A treatment table rises on a scissor lift. One of its two frames is a pair of steel arms that must turn together, and this part joins them.

- The arms are 8 mm thick and 50 mm wide, with 800 mm between end pivots. Their inner faces are 260 mm apart.
- Two braces per frame, centred on the arms' width at 100 and 620 mm from the upper pivot. Each arm has a 10 mm vent hole there.
- When a patient sits on the table's edge, each brace is twisted by up to 320 N m. It may twist by no more than 0.35° between the arms.
- Free room: 50 mm all round the brace's axis.
- Indoors, wiped and sometimes splashed.
- 400 a year.

Twist decides this part, so the section must be closed. A 60 x 40 x 2 mm rectangular tube in S235 has a torsion constant of about 206,000 mm4. Over 260 mm, 320 N m turns it by 320,000 x 260 / (79,000 x 206,000) = 0.005 rad, or 0.3°, within the 0.35° allowed. The shear stress is 320,000 / (2 x 2,196 x 2) = 36 MPa. The same strip left open as a channel would be several hundred times softer.

The 60 mm side lies along the arm and the 40 mm side across it, so 5 mm of the arm's width stays free on each side for a fillet weld all round. The ends are sawn square at 260 mm and butt on the arms' inner faces. The arms' vent holes open into the tube, so it needs no holes of its own. Sawn stock needs no tooling, and the tube is coated with its welded frame.

The part in OpenSCAD (millimetres):

```openscad
// Outer brace.

$fn = 96;

TUBE_WALL = 2;
TUBE_R = 4;
ARM_T = 8;
OUTER_ARM_Y = 134;
BRACE = [60, 40];

eps = 0.01;

module rounded_rectangle(width, height, r) {
    offset(r = r)
        square([width - 2 * r, height - 2 * r], center = true);
}

// A length of rectangular tube along x.
module box_tube(length, width, height, wall = TUBE_WALL) {
    rotate([90, 0, 90])
        difference() {
            linear_extrude(length, center = true)
                rounded_rectangle(width, height, TUBE_R);
            linear_extrude(length + 2 * eps, center = true)
                rounded_rectangle(width - 2 * wall, height - 2 * wall, TUBE_R - wall);
        }
}

box_tube(2 * OUTER_ARM_Y - ARM_T, BRACE[0], BRACE[1]);
```
